A robot arm of 1,270 kg is lifted off its track by a fork-lift. Each fork enters a guide at one side of the arm; design that guide.

- Forks are 125 mm wide and 45 mm thick. The driver needs at least 12 mm of play all round.
- The two guides share the weight, 6.2 kN each. The fork lifts against the guide from inside.
- A bracket of 30 mm steel plate holds it. The plate stands across the fork's direction and offers a ledge 50 mm long under the guide and an edge 80 mm high against its inner side. Both are for welding.
- The fork must not be able to slip out sideways.
- 20 a year.

A closed box keeps the fork in on all sides, and hollow section gives one with a single saw cut. I take mild steel 180 x 100 x 10 mm. Its inside is 160 x 80, so a 125 x 45 fork has 17.5 mm of play at each side and above and below.

The fork bears on the top wall. Taken as a beam over 170 mm, with 6,230 N spread over the fork's 125 mm, this wall bends with 167 N m. At a length of 70 mm it has 70 x 10² / 6 = 1,167 mm³, which gives 143 N/mm². The welded box as a whole is still to be proof-loaded.

The 70 mm also leaves 20 mm on each side of the 30 mm bracket plate, room for fillet welds along ledge and edge. Paint goes on after welding.

CAD program (FreeCAD, mm):

```python
"""Fork pocket."""

import FreeCAD as App
import Part
from FreeCAD import Vector

POCKET = (180, 100, 10, 15)
POCKET_LENGTH = 70


def oblong(w, h, r, length):
    """A block along x, centred on the x axis, with its long edges rounded."""
    block = Part.makeBox(length, w, h, Vector(0, -w / 2, -h / 2))
    if r > 0:
        block = block.makeFillet(r, [e for e in block.Edges if e.BoundBox.XLength > length / 2])
    return block


def tube(section, length):
    """A hollow section (width along y, height along z, wall, corner) along x."""
    w, h, wall, r = section
    outer = oblong(w, h, r, length)
    inner = oblong(w - 2 * wall, h - 2 * wall, max(r - wall, 0), length)
    return outer.cut(inner)


result = tube(POCKET, POCKET_LENGTH)
Part.show(result)
```
